- Sheds spilt blood and saline over the electronics in a patient table's head.
- Datum: pivot axis; z from the tops of two cross beams, whose facing sides stand at x = −308 and 345.
- Carrier plates below end at z = −2.
- A moving plate passes above, underside at z = 2.5. It is 476 wide and floats ±150 across the table.
- Four thin leads, 4 in diameter, rise through an opening in that plate, near x = 92, and follow it. The opening spans x = 10 to 120, and ±75 from the plate's middle.
- Spacers with M5 threads end at y = ±244, x = −286.5 and 323.5, z = −24.
- Side covers below reach y = ±242, with their rims at z = −45.
- Make 100 a year.

Only 4.5 mm is free between the carriers and the moving plate, so the hood has to be thin sheet. I fold it from 2 mm 5052 aluminium, which takes a tight bend and doesn't rust where saline gets under the paint. Its top is flush with the beams and leaves 2.5 mm under the moving plate.

Two skirts, 50 high, hang outside the side covers and overlap their rims by 5 mm. Four M5 screws go in through the skirts, so the top has no screw holes to leak.

The leads need one opening, a slot 30 × 170. Its ends lie at y = ±85. With the plate 150 off centre they are 235 from the plate's middle, still under its 238 half width. On the other side the plate's opening then begins at y = 75, which leaves the leads 10 mm of the slot. There they bear on its end, and a bare sheet edge would chafe them at every float. So the slot gets a polyamide edging all round, glued on after painting, whose ends meet on a long side, where no lead bears. Its walls are 1 mm thick: that leaves 1.5 mm under the moving plate and 9 mm for the leads. Both ends of the hood stop 2 mm short of the beams. A little liquid can enter there, and through the moving plate's own opening above the slot. The top is level, so a puddle on it can also run under the plate and into the slot; the edging holds back only a thin film.

CAD program (build123d, mm):

```python
"""Head hood. x and y are the brief's; z is measured from the floor, and the beams' tops lie at z = 828."""

import math
from dataclasses import dataclass, replace
from build123d import *

COLUMN_X = 1815
TABLE = Pos(COLUMN_X, 0, 0)
X, Y, Z = Vector(1, 0, 0), Vector(0, 1, 0), Vector(0, 0, 1)
CUT = Mode.SUBTRACT
BOTH = (-1, 1)
WALL = 3
SHEET = 2  # folded covers


def plan(z=0):
    """Sketch plane (x, y); it extrudes upward."""
    return Plane.XY.offset(z)


def leg(r, other):
    """The second leg of a right triangle."""
    return math.sqrt(r * r - other * other)


def rect(u0, u1, v0, v1, r=0):
    return [(u0, v0, r), (u1, v0, r), (u1, v1, r), (u0, v1, r)]


def set_in(corners, inset):
    """Anticlockwise corners moved inward, so that every side and rounding keeps that distance."""

    def inside(a, b, p):
        """How far p lies within the side from a to b, and the way inward there."""
        start, run = Vector(a[:2]), Vector(b[:2]) - Vector(a[:2])
        left = Z.cross(run).normalized()
        if not a[3]:
            return (p - start).dot(left), left
        sign = math.copysign(1, a[3])
        spoke = start + run / 2 + left * sign * leg(a[3], run.length / 2) - p
        return a[3] - sign * spoke.length, spoke.normalized() * sign

    moved = []
    for before, here, after in zip(corners[-1:] + corners[:-1], corners, corners[1:] + corners[:1]):
        p = Vector(here[:2])
        for _ in range(6):
            (d, m), (e, n) = inside(before, here, p), inside(here, after, p)
            turn = m.cross(n).Z
            p += (Z.cross(m) * (inset - e) - Z.cross(n) * (inset - d)) / turn
        moved.append((p.X, p.Y, *(r and r - math.copysign(inset, sign) for r, sign in ((here[2], turn), (here[3], 1)))))
    return moved


def outline(corners, plane=Plane.XY, inset=0):
    """A sketch through corners (u, v, corner radius, radius of the side that follows: + turns left, - right)."""
    corners = [(*c, 0, 0)[:4] for c in corners]
    if inset:
        corners = set_in(corners, inset)
    with BuildSketch(plane) as sketch:
        with BuildLine():
            for a, b in zip(corners, corners[1:] + corners[:1]):
                RadiusArc(a[:2], b[:2], -a[3]) if a[3] else Line(a[:2], b[:2])
        make_face()
        for u, v, r, _ in corners:
            if r:
                fillet(sketch.vertices().sort_by_distance((u, v, 0))[0], r)
    return sketch.sketch


def flange(base, a, b, length, thickness=SHEET, radius=SHEET):
    """A square bend and the flange beyond it, on the edge a to b of an anticlockwise blank on the plane base; length is its outside height."""
    start, run = base.from_local_coords(a), base.from_local_coords(b) - base.from_local_coords(a)
    out = radius + thickness
    section = [(0, 0, 0, out), (out, out), (out, length), (radius, length), (radius, out, 0, -radius), (0, thickness)]
    extrude(outline(section, Plane(start, run.cross(base.z_dir), -run)), run.length, dir=run.normalized())


def tray(base, u0, u1, v0, v1, heights):
    """A folded tray by its outside sizes; heights of the flanges at v0, u1, v1 and u0, 0 for none."""
    low, right, high, left = (2 * SHEET * bool(h) for h in heights)
    blank = rect(u0 + left, u1 - right, v0 + low, v1 - high)
    extrude(outline(blank, base), SHEET, dir=base.z_dir)
    for a, b, height in zip(blank, blank[1:] + blank[:1], heights):
        if height:
            flange(base, a[:2], b[:2], height)


def slab(corners, plane, thickness, mode=Mode.ADD):
    extrude(outline(corners, plane), thickness, dir=plane.z_dir, mode=mode)


CLEAR = {3: 3.4, 4: 4.5, 5: 5.5, 6: 6.6, 8: 9, 10: 11, 12: 13.5, 16: 16.5, 22: 22.5}  # ISO 273 up to M12
COUNTERBORE = {3: 6.5, 4: 8.2, 5: 9.8, 6: 11.2, 8: 14.5, 10: 17.5, 12: 20.5}


@dataclass(frozen=True)
class Screws:
    """Like threaded parts. Each place is the middle of the face that bears on the work, z pointing out of it; grip is what the shank passes before its thread begins."""

    name: str
    kind: str
    d: int
    length: float
    grip: float
    places: list
    frame: Location = None
    sunk: float = 0
    height: float = 0  # of a post, a buffer or a stop pin

    def on(self, *places):
        """The same pattern at each of these places."""
        return replace(self, places=product_of(places, self.places))

    def seen_from(self, place):
        return self.on(place.inverse())

    def called(self, name, frame):
        return replace(self, name=name, frame=frame)


def spots(way, points):
    return [Location(Plane(p, z_dir=way)) for p in points]


def product_of(outer, inner):
    return [a * b for a in outer for b in inner]


def row(count, pitch, middle=0):
    return [middle + (k - (count - 1) / 2) * pitch for k in range(count)]


def posts(name, height, places, frame, d=5):
    """Hexagon spacers with a stud, which carry a cover or a board."""
    return Screws(name, "post", d, 2 * d - 2 * (d > 3), 0, places, frame, height=height)


def on_posts(name, spacers, grip=WALL):
    places = [p * Pos(0, 0, spacers.height + grip) for p in spacers.places]
    return Screws(name, "button", spacers.d, 2 * spacers.d, grip, places, spacers.frame)


def bore(places, profile):
    """Cuts the hole whose (r, z) profile is given at each place."""
    cutter = revolve(outline([(0, profile[0][1]), *profile, *([(0, profile[-1][1])] if profile[-1][0] else [])], Plane.XZ), Axis.Z, mode=Mode.PRIVATE)
    with Locations(*places):
        add(cutter, mode=CUT)


def clearance(*sets, over=1):
    for s in sets:
        r, seat = CLEAR[s.d] / 2, COUNTERBORE.get(s.d, 0) / 2
        bore(s.places, [*([(seat, s.sunk + over), (seat, 0), (r, 0)] if s.sunk else [(r, over)]), (r, -s.grip - over)])


@dataclass(frozen=True)
class Guide:
    """A profile rail along x, its foot on z = 0. A flanged block is screwed from the rail's side, and its rail is tapped from below.

    Rails are sold with holes every 60; at a pitch of 120 every second one is left empty and undrawn
    """

    width: float
    rail_height: float
    height: float
    block_length: float
    block_width: float
    holes: tuple
    bolt: int
    length: float
    pitch: float
    flanged: bool = True

    def rail_screws(self, name="", frame=None, grip=10, sunk=0):
        along = row(int((self.length - 20) // self.pitch) + 1, self.pitch)
        if self.flanged:
            return Screws(name, "cap", self.bolt, 5 * round((grip + 9) / 5), grip, spots(-Z, [(x, 0, -grip) for x in along]), frame, sunk)
        return Screws(name, "cap", self.bolt, 20, 10, [Pos(x, 0, 10) for x in along], frame, self.rail_height - 10)

    def block_screws(self, name="", frame=None, grip=10, sunk=0):
        way, z = (-Z, self.height - 10) if self.flanged else (Z, self.height + grip)
        points = [(a * self.holes[0], b * self.holes[1], z) for a in BOTH for b in BOTH]
        return Screws(name, "cap", self.bolt, 20 if self.flanged else 16, grip, spots(way, points), frame, sunk)


def on_cheeks(points, y, inward=False):
    return [spots(Y * (-a if inward else a), [(x, a * y, z)])[0] for a in BOTH for x, z in points]


COLUMN_SIDE = 200
COLUMN_GUIDE = Guide(23, 22, 36, 96, 70, (22.5, 28.5), 6, 566, 60)
GROOVE = 2.5
WING_Y = COLUMN_SIDE / 2 + COLUMN_GUIDE.height - 2 * GROOVE
WING_THICKNESS = 15
HEAD_HALF = 242
BEDS_X = (-339, 376)
BED_HALF = 31
BED_Z = (755, 828)
HOOD_X, HOOD_HALF, HOOD_TOP, HOOD_SKIRT = (BEDS_X[0] + BED_HALF + 2, BEDS_X[1] - BED_HALF - 2), HEAD_HALF + 2 * SHEET, BED_Z[1], 50
HOOD_SLOT = rect(80, 110, -85, 85, 14)  # a polyamide edging with 1 mm walls is glued on all round; it is undrawn
HOOD_POSTS = posts("Hood post", HOOD_HALF - SHEET - WING_Y - WING_THICKNESS, on_cheeks([(x, HOOD_TOP - 24) for x in row(2, 610, sum(HOOD_X) / 2)], WING_Y + WING_THICKNESS), TABLE)
HOOD_SCREWS = on_posts("Hood screw", HOOD_POSTS, SHEET)

with BuildPart() as hood:
    tray(Plane((0, 0, HOOD_TOP), X, -Z), *HOOD_X, -HOOD_HALF, HOOD_HALF, (HOOD_SKIRT, 0, HOOD_SKIRT, 0))
    slab(HOOD_SLOT, plan(HOOD_TOP - SHEET), SHEET, CUT)
    clearance(HOOD_SCREWS)

result = hood.part
```
